Inside a drone battery, an electronic manager lies on top of the cells. This part goes between them.

- Heights count from the tops of the ribs on the board below; plan sizes from the stack's middle, y along the stack.
- Below: a plastic board, 92 × 202 mm, with ribs 1.6 mm wide. Live aluminium links lie between the ribs, 0.5 mm below their tops. The two end links reach from y = ±86 to ±99, and straps are joined to them at about y = ±95.
- Above: the manager, an aluminium-cased unit of 84 × 170 × 12 mm, 320 g.
- The lid's underside is at 16.5 mm.
- Up to 58.8 V between links; the manager's case must never touch them.
- Acceleration up to 31.5 m/s², constant vibration.
- 1,000 a year.

The load is tiny, 0.32 × 31.5 = 10 N. What matters is that a metal case never reaches live links under vibration. A soft sheet across the whole area does this and also spreads the weight over the narrow ribs.

Between ribs and lid there are 16.5 mm, and the manager takes 12. A 3 mm foam pad leaves 1.5 mm free above it.

In plan the pad is 92 × 184.8 mm. It stands out 4 mm beyond the manager's long sides and 7.4 mm beyond its ends, so a slightly misplaced unit is still insulated. It stops at y = ±92.4, which leaves the outer parts of the end links open for the straps.

A plain rectangle with 4 mm corners is cut from sheet by a steel-rule die. Both faces are flat, so it can be bonded to the board and to the manager.

The model, in FreeCAD:

```python
"""Cell pad."""

import FreeCAD as App
import Part
from FreeCAD import Vector

CELL = (92, 13.2, 222)
CELLS = 14
PAD_T = 3
RADIUS = 4

length = CELL[0]
width = CELLS * CELL[1]

pad = Part.makeBox(length, width, PAD_T, Vector(-length / 2, -width / 2, 0))

# round the four upright corners
corners = [
    e for e in pad.Edges
    if e.BoundBox.ZLength > PAD_T / 2
    and e.BoundBox.XLength < 0.01
    and e.BoundBox.YLength < 0.01
]
result = pad.makeFillet(RADIUS, corners)

Part.show(result)
```
